- This part closes the service socket on top of a robotic lawn mower. The owner pulls it out by hand a few times a year and pushes it back.
- It fits a round hole, 14 mm across, in a flat 3 mm plastic panel. Datum: the panel's upper face at the hole's centre.
- The circuit board with the socket lies 14.5 mm below the datum. The socket is not varnished, so water must stay out.
- It must hold itself in the hole without tools or loose pieces.
- Exposed to direct sun, rain, hose jets and frost.
- Quantity: 60,000 a year.

Since the hole has to be sealed and gripped by the same piece, I make it one soft plug. EPDM stands sun and frost, and stretches enough to be pressed and stripped from a simple two-part mould.

The neck is 14.6 mm across for a 14 mm hole, so it presses on the hole's wall all round. Below the 3 mm panel it swells to 15.4 mm, which keeps the plug from working loose. A 19 mm flange, 1.5 mm thick, covers the edge above.

The plug is hollow from below, so the neck can fold inward as it goes in. It ends 4.5 mm below the panel's face, well above the board. A tab 7 mm wide reaches 4.5 mm past the flange, for a fingernail to lift. With its underside level with the flange's it would lie flat on the panel, with no gap for the nail. So it lies 1 mm higher, from 1 to 2.4 mm above the panel; it stays joined to the flange, which is 1.5 mm thick.

The part in CadQuery (millimetres):

```python
"""USB cover. The flange's underside lies on z = 0."""

import cadquery as cq

WALL = 3  # the panel's thickness
USB_HOLE = 14

r = USB_HOLE / 2
plug = (
    cq.Workplane("XZ")
    .polyline([
        (0, 1.5), (9.5, 1.5), (9.5, 0), (r + 0.3, 0), (r + 0.3, -WALL), (r + 0.7, -WALL - 0.2),
        (r - 0.5, -4.5), (5, -4.5), (4.8, -0.5), (0, -0.5),
    ])
    .close()
    .revolve(360, (0, 0), (0, 1))
    .faces(">Z").edges().fillet(0.6)
)

# lifting tab, with a gap below for a fingernail
tab = (
    cq.Workplane("XY", origin=(9.5, 0, 1))
    .rect(9, 7)
    .extrude(2.4 - 1)
    .edges("|Z").fillet(2)
)

result = plug.union(tab)
```
